The wrist fork ends a heavy robot's forearm. It carries a tilting tool head and the two motors that drive it. Datum: middle of the tilt axis (y), x rearward, z up.

- Rear joint at x = 840: spigot 152 across, 5 long; 16 M10 screws on a 180 circle; 10 mm dowel at y = 120.
- Reducer: flange 189 across, seated at y = 132; body 160 across; 16 M8 on a 174 circle.
- Trunnion opposite: pilot 90 across, flange seated at y = -134; 8 M8 on a 112 circle.
- The head fills y = -116 to 106 at its hubs and ±110 at its nose, and tilts ±120°. Its nose is 220 across and reaches 233 from the axis.
- Motors along y, 130 square and 190 long, on 220 × 140 plates, each with 4 M8 screws at 184 × 90 and 4 mm of slide each way to tension its belt: x = 520 seated at y = 132, x = 384 at y = -132. Their plugs must be reachable.
- Belts, 20 wide, at y = ±170, under side covers that seat at y = ±165 with 11 M5 screws each.
- Two M16 × 1 air unions through the web at y = ±35; an M6 screw for the cable clip inside, at x = 591, y = 42; two pads on top with 4 M6 threads each; a 6 H7 hole for the mastering gauge in the front of the near cheek, at y = -128.
- 3000 N acts 483 ahead of the axis.
- It hangs 3 m from the shoulder, so mass counts.
- Height at most 260. 300 a year.

Mass decides the material: A356-T6, where iron would weigh 2.6 times as much. Sand casting suits 300 a year and lets one core form all the inner rooms; a second forms the gap.

The gap is 240 wide, which leaves 4 mm beside the head's near hub. A boss on the far cheek comes to y = 112, 6 from the head, and gives the reducer's M8 screws 20 mm of aluminium. The gap ends at x = 168 at mid-height, or 158 on the boss for the air unions, but sweeps back to 292 at the top and bottom faces, so the nose clears at ±120°.

Behind it a closed box with 14 mm walls holds both motors side by side. Each enters through a window in its cheek, and a 200 × 110 hatch below gives access to the plugs. The recesses in the cheeks' outsides take only 5 mm of the belts' width; the other 15 mm runs outside the cheeks, under the side covers.

At the rear joint the load makes 3000 × 1.32 = 4.0 kN m. The worst screw sees 2 × 4.0 / (16 × 0.09) = 5.6 kN, well under the 25 kN that an M10 may be tightened to here.

The neck is an oval with flats above and below, 256 high, which leaves 4 mm of the height limit for the casting's tolerance. As a full oval it would be 286 high at the rear joint and 289 just ahead of it, 29 too much. The room inside has flats too, so 15 mm of wall stays under them, and the joint's screw circle keeps 38 mm of metal above and below it.

The model, in CadQuery:

```python
"""Wrist fork."""

import math
import cadquery as cq

FOREARM_LENGTH = 1835
DRAFT = 1.5  # on cast walls
LEAD_IN = 0.8  # chamfer on pilots, seats and shaft ends


def across_x(x, way=1):
    """The plane square to x, so far along it; its normal points the given way."""
    return cq.Plane((x, 0, 0), (0, 1, 0), (way, 0, 0))


def across_y(y, way=1, x=0):
    return cq.Plane((x, y, 0), (1, 0, 0), (0, way, 0))


def across_z(z, way=1, x=0):
    return cq.Plane((x, 0, z), (1, 0, 0), (0, 0, way))


def ring(r, count):
    """Evenly spaced spots on a circle; they straddle the first axis."""
    angles = [math.radians((180 + 360 * k) / count) for k in range(count)]
    return [(r * math.cos(a), r * math.sin(a)) for a in angles]


def corners(u, v):
    return [(a * u, b * v) for a, b in ((1, 1), (-1, 1), (-1, -1), (1, -1))]


PITCH = {3: 0.5, 4: 0.7, 5: 0.8, 6: 1, 8: 1.25, 10: 1.5, 12: 1.75, 16: 2}
TAP_DRILL = {3: 2.5, 4: 3.3, 5: 4.2, 6: 5, 8: 6.8, 10: 8.5, 12: 10.2, 16: 14}
ZERO_HOLE = (6, 7)  # H7, and its depth. One lies on each side of every joint; the pins of the mastering gauge enter both only at that axis's zero
AIR_THREAD = 16
AIR_PITCH = 1
AIR_LENGTH = 20
AIR_COLLAR = 4
DOWEL = (10, 24)
DOWEL_SUNK = 14
DOWEL_PLAY = 0.1

# The tilt axis's reducer
TILT_BODY_R, TILT_FLANGE_R = 80, 94.5
TILT_CASE_BOLTS = (87, 16, 8)  # radius, count, thread
TILT_FLANGE_Y = 82 + 50  # the carrier's face, and the flange behind it

BELT_PITCH = 8
SMALL_PULLEY = 24
LARGE_PULLEY = 36
TILT_BELT, SPIN_BELT = 160, 120  # teeth


def pitch_r(teeth):
    return teeth * BELT_PITCH / (2 * math.pi)


def belt_span(teeth, first, second):
    """The distance between two pulleys under a belt of so many teeth."""
    free = (teeth - (first + second) / 2) * BELT_PITCH
    return (free + math.sqrt(free ** 2 - 8 * (pitch_r(first) - pitch_r(second)) ** 2)) / 4


TILT_SPAN, SPIN_SPAN = belt_span(TILT_BELT, LARGE_PULLEY, SMALL_PULLEY), belt_span(SPIN_BELT, SMALL_PULLEY, SMALL_PULLEY)
PLATE_SEAT = 132  # the wrist motors' flanges, from the fork's middle
FORK_MOTORS = [(TILT_SPAN, 1), (SPIN_SPAN, -1)]  # x, side
ROOT_RING_WEB = 24
TUBE_ROOT = FOREARM_LENGTH - 468 - ROOT_RING_WEB
TUBE_LENGTH = 503
NECK_BOLTS, NECK_MOUTH_R, NECK_PILOT, NECK_DOWEL_R = (90, 16, 10), 66, (76, 5), 120
NECK_FLANGE = 34
FORK_R, FORK_SPAN, FORK_SIDE, FORK_GAP, FORK_WALL = 102, 624, 165, 120, 14
NECK_END = TUBE_ROOT - TUBE_LENGTH
NECK = [(NECK_END, 143, 143), (790, 141, 141), (740, 134, 129), (690, 131, 116), (640, 138, 106), (590, 146, 102.5), (540, 150, 97)]  # x, half width, half height
NECK_FLAT = 128  # half the neck's height: flats above and below keep the oval within the height limit
NECK_BLEND = 30
SCOOP = (168, 292)  # where the gap ends: on the axis, and at the top and bottom faces
FORK_PADS = [(332, 28, 164, 12), (591, 26, 160, 8)]  # x, length, width, height
CHEEK_BOSS, WEB_BOSS, AIR_PORTS = (98, 8), (158, 110, 60), 35  # the boss on the web: its face, width, height
SCOOP_BEAD = (84, 96, 5)  # runs up both sides of the scoop: from, to in y, and its height
MOTOR_WINDOW, MOTOR_ROOM, BELT_FLOOR = (160, 170), 118, 136
HATCH = (200, 110)
HATCH_AT = (508, -108)
HATCH_RIM = 16
FORK_CLIP, COVER_FIRST = 42, 36  # y of the clip's screw, under the rear pad; x of the covers' first screws, clear of the reducer's flange
TILT_DISC_R = 88
TRUNNION_PILOT_R = 45
TRUNNION_FLANGE = (66, 134, 145)
TRUNNION_BOLTS = (56, 8, 8)
MOTOR_PLATE, PLATE_BOLTS, PLATE_SLIDE = (220, 140, 10), (92, 45), 4


def rounded(length, width, r):
    return cq.Sketch().rect(length, width).vertices().fillet(r)


def slab(length, width, r, plane, height):
    return cq.Workplane(plane).placeSketch(rounded(length, width, r)).extrude(height)


def cast_pad(length, width, r, plane, height):
    """A slab that narrows with twice the draft along the plane's normal."""
    by = height * math.tan(math.radians(2 * DRAFT))
    top = rounded(length - 2 * by, width - 2 * by, r - by).moved(cq.Location(cq.Vector(0, 0, height)))
    return cq.Workplane(plane).placeSketch(rounded(length, width, r), top).loft(ruled=True)


def turned(profile, plane=cq.Plane.XY()):
    """The solid of a profile (radius, height) about a plane's normal."""
    solid = cq.Workplane("XZ").polyline(profile).close().revolve(360, (0, 0, 0), (0, 1, 0))
    return solid.val().moved(cq.Location(plane))


def seat(face, steps, fits=()):
    """A stepped bore. The face's normal points out of the metal; each step is a radius and its depth under that face.
    The steps that locate something have a lead-in."""
    profile, top = [(0, 0)], 0
    for k, (r, depth) in enumerate(steps):
        profile += [(r + LEAD_IN, -top), (r, -top - LEAD_IN)] if k in fits else [(r, -top)]
        profile.append((r, -depth))
        top = depth
    return turned(profile + [(0, -top)], face)


def holes(plane, spots, d, depth, tap=0, thread=0, above=0):
    """Like holes. The plane's normal points into the metal; depths are measured from it, to the end of the full diameter."""
    profile, top = [(0, -above)], -above
    if tap:
        profile += [(tap / 2, top), (tap / 2, thread)]
        top = thread
    profile += [(d / 2, top), (d / 2, depth), (0, depth + 0.3 * d)]
    tool = turned(profile)
    return cq.Workplane(plane).pushPoints(spots).eachpoint(lambda at: tool.moved(at), True)


def tapped(plane, spots, size, thread, depth=None):
    return holes(plane, spots, TAP_DRILL[size], depth or thread + math.ceil(3 * PITCH[size]), size, thread)


def neck(wall=0):
    sections = [
        cq.Wire.makeEllipse(y - wall, z - wall - 0.01, cq.Vector(x, 0, 0), cq.Vector(1, 0, 0), cq.Vector(0, 1, 0))
        for x, y, z in NECK
    ]
    return cq.Workplane(obj=cq.Solid.makeLoft(sections))


def fork_gap(wall=0):
    """The gap between the cheeks, which curves open toward the top and the bottom face in a scoop. A wall widens it."""
    half = FORK_GAP + wall

    def plan(z):
        end = SCOOP[0] + wall + (SCOOP[1] - SCOOP[0] + 1.6 * wall) * (z / FORK_R) ** 2
        return (
            cq.Workplane("XY", origin=(0, 0, z))
            .moveTo(-130, half)
            .lineTo(end - half, half)
            .tangentArcPoint((half, -half))
            .tangentArcPoint((-half, -half))
            .lineTo(-130, -half)
            .close()
            .val()
        )

    return cq.Workplane(obj=cq.Solid.makeLoft([plan(z) for z in (-FORK_R - 6, 0, FORK_R + 6)]))


HATCH_SPOTS = [(u * (HATCH[0] + HATCH_RIM) / 2, 0) for u in (1, -1)] + [(u * (HATCH[0] - HATCH_RIM) / 2, v * (HATCH[1] + HATCH_RIM) / 2) for u in (1, 0, -1) for v in (1, -1)]
COVER_SPOTS = [(x, z * (FORK_R - FORK_WALL / 2)) for x in range(COVER_FIRST, FORK_SPAN + 1, (FORK_SPAN - COVER_FIRST) // 4) for z in (1, -1)] + [(FORK_SPAN + FORK_R - FORK_WALL / 2, 0)]


def web_boss():
    return slab(*WEB_BOSS[1:], 12, across_x(WEB_BOSS[0]), 44)


def fork_skin():
    inner, outer, high = SCOOP_BEAD
    beads = (
        cq.Workplane()
        .pushPoints([(TILT_DISC_R + SCOOP[1] / 2, side * (inner + outer) / 2) for side in (1, -1)])
        .box(SCOOP[1], outer - inner, 2 * (FORK_R + 4))
        .cut(fork_gap(-high))
    )
    # where the neck leaves the cheeks
    root = cq.selectors.BoxSelector(
        (NECK[-1][0], 5 - FORK_SIDE, -FORK_R - 5),
        (FORK_SPAN + FORK_R + 5, FORK_SIDE - 5, FORK_R + 5),
        boundingbox=True,
    )
    rim = HATCH_RIM + 1
    skin = (
        cq.Workplane("XZ", origin=(FORK_SPAN / 2, FORK_SIDE, 0))
        .slot2D(FORK_SPAN + 2 * FORK_R, 2 * FORK_R)
        .extrude(2 * FORK_SIDE)
        .union(neck())
        .edges(root)
        .fillet(NECK_BLEND)
        .cut(fork_gap().cut(beads))
        .intersect(cq.Workplane().box(2 * NECK_END + 20, 400, 2 * NECK_FLAT))
        .union(cast_pad(HATCH[0] + 2 * rim, HATCH[1] + 2 * rim, 12 + rim / 2, across_z(HATCH_AT[1] + FORK_WALL, -1, HATCH_AT[0]), FORK_WALL))
        .union(turned([(0, FORK_GAP - CHEEK_BOSS[1]), (CHEEK_BOSS[0] - 4, FORK_GAP - CHEEK_BOSS[1]), (CHEEK_BOSS[0], FORK_GAP + 1), (0, FORK_GAP + 1)], across_y(0)))
        .union(web_boss())
    )
    for x, length, width, height in FORK_PADS:
        skin = skin.union(cast_pad(length, width, 8, across_z(FORK_R - 4, 1, x), height + 4))
    return skin


def fork_room():
    """The room for both motors with its hatch, the pocket round the air unions, the belt rooms in the cheeks, and the way through the neck."""
    r, flange = FORK_R - FORK_WALL, NECK_END - NECK_FLANGE
    neck_room = neck(FORK_WALL + 1).intersect(
        cq.Workplane(origin=((FORK_SPAN + flange) / 2, 0, 0)).box(flange - FORK_SPAN, 300, 2 * (NECK_FLAT - FORK_WALL - 1))
    )
    room = (
        cq.Workplane("XZ", origin=(0, MOTOR_ROOM, 0))
        .moveTo(SCOOP[1] - 45, r)
        .lineTo(FORK_SPAN, r)
        .threePointArc((FORK_SPAN + r, 0), (FORK_SPAN, -r))
        .lineTo(SCOOP[1] - 45, -r)
        .lineTo(SCOOP[0] - 28, 0)
        .close()
        .extrude(2 * MOTOR_ROOM)
        .edges("|Y and <X")
        .fillet(10)
        .cut(fork_gap(FORK_WALL))
        .cut(web_boss())
        .union(neck_room)
        .union(cq.Workplane(across_x(flange - 5)).circle(NECK_MOUTH_R).extrude(NECK_FLANGE + 65))
        .union(slab(WEB_BOSS[1] - 14, WEB_BOSS[2] - 14, 10, across_x(WEB_BOSS[0] + AIR_LENGTH), 50 - AIR_LENGTH))
        .union(slab(*HATCH, 12, across_z(HATCH_AT[1] + 2 * FORK_WALL, -1, HATCH_AT[0]), 2 * FORK_WALL + 20))
    )
    for x, side in FORK_MOTORS:
        belt_room = (
            cq.Workplane(across_y(side * BELT_FLOOR, side, FORK_SPAN / 2))
            .slot2D(FORK_SPAN + 2 * r, 2 * r)
            .extrude(FORK_SIDE + 50 - BELT_FLOOR)
        )
        window = slab(*MOTOR_WINDOW, 10, across_y(side * (MOTOR_ROOM - 12), side, x), BELT_FLOOR - MOTOR_ROOM + 13)
        room = room.union(belt_room).union(window)
    return room


fork = fork_skin().cut(fork_room())

# Motor plates and belt covers
for x, side in FORK_MOTORS:
    fork = (
        fork.cut(slab(MOTOR_PLATE[0] + 2 * PLATE_SLIDE + 2, MOTOR_PLATE[1] + 4, 8, across_y(side * PLATE_SEAT, side, x), BELT_FLOOR - PLATE_SEAT + 1))
        .cut(tapped(across_y(side * PLATE_SEAT, -side, x), corners(*PLATE_BOLTS), 8, 18))
        .cut(tapped(across_y(side * FORK_SIDE, -side), COVER_SPOTS, 5, 13))
    )

# Seats
fork = (
    fork.cut(seat(across_y(FORK_SIDE), [(TILT_FLANGE_R + 0.5, FORK_SIDE - TILT_FLANGE_Y), (TILT_BODY_R, FORK_SIDE - FORK_GAP + CHEEK_BOSS[1] + 1)], (1,)))
    .cut(seat(across_y(-BELT_FLOOR, -1), [(TRUNNION_FLANGE[0] + 2, BELT_FLOOR - TRUNNION_FLANGE[1]), (TRUNNION_PILOT_R, BELT_FLOOR - FORK_GAP + 1)], (1,)))
    .cut(seat(across_x(NECK_END), [(NECK_PILOT[0], NECK_PILOT[1] + 1)], (0,)))
)

# Holes: reducer case, trunnion, neck and its dowel, air, hatch, clip, zero
fork = (
    fork.cut(tapped(across_y(TILT_FLANGE_Y, -1), ring(*TILT_CASE_BOLTS[:2]), TILT_CASE_BOLTS[2], 23, depth=25))
    .cut(tapped(across_y(-TRUNNION_FLANGE[1]), ring(*TRUNNION_BOLTS[:2]), TRUNNION_BOLTS[2], 17))
    .cut(tapped(across_x(NECK_END, -1), ring(*NECK_BOLTS[:2]), NECK_BOLTS[2], 24))
    .cut(holes(across_x(NECK_END, -1), [(NECK_DOWEL_R, 0)], DOWEL[0] + DOWEL_PLAY, 2 + DOWEL[1] - DOWEL_SUNK))
    .cut(holes(across_x(WEB_BOSS[0]), [(AIR_PORTS, 0), (-AIR_PORTS, 0)], AIR_THREAD - AIR_PITCH, AIR_LENGTH + AIR_COLLAR + 2, AIR_THREAD, AIR_LENGTH + AIR_COLLAR))
    .cut(tapped(across_z(HATCH_AT[1], 1, HATCH_AT[0]), HATCH_SPOTS, 5, 12))
    .cut(tapped(across_z(FORK_R - FORK_WALL, 1, FORK_PADS[1][0]), [(0, FORK_CLIP)], 6, 12))
    .cut(holes(across_x(-FORK_R), [(-FORK_GAP - 8, 0)], *ZERO_HOLE, above=2))
)
for x, _, _, height in FORK_PADS:
    fork = fork.cut(tapped(across_z(FORK_R + height, -1, x), [(0, y) for y in (62, 22, -22, -62)], 6, 10))

result = fork
```
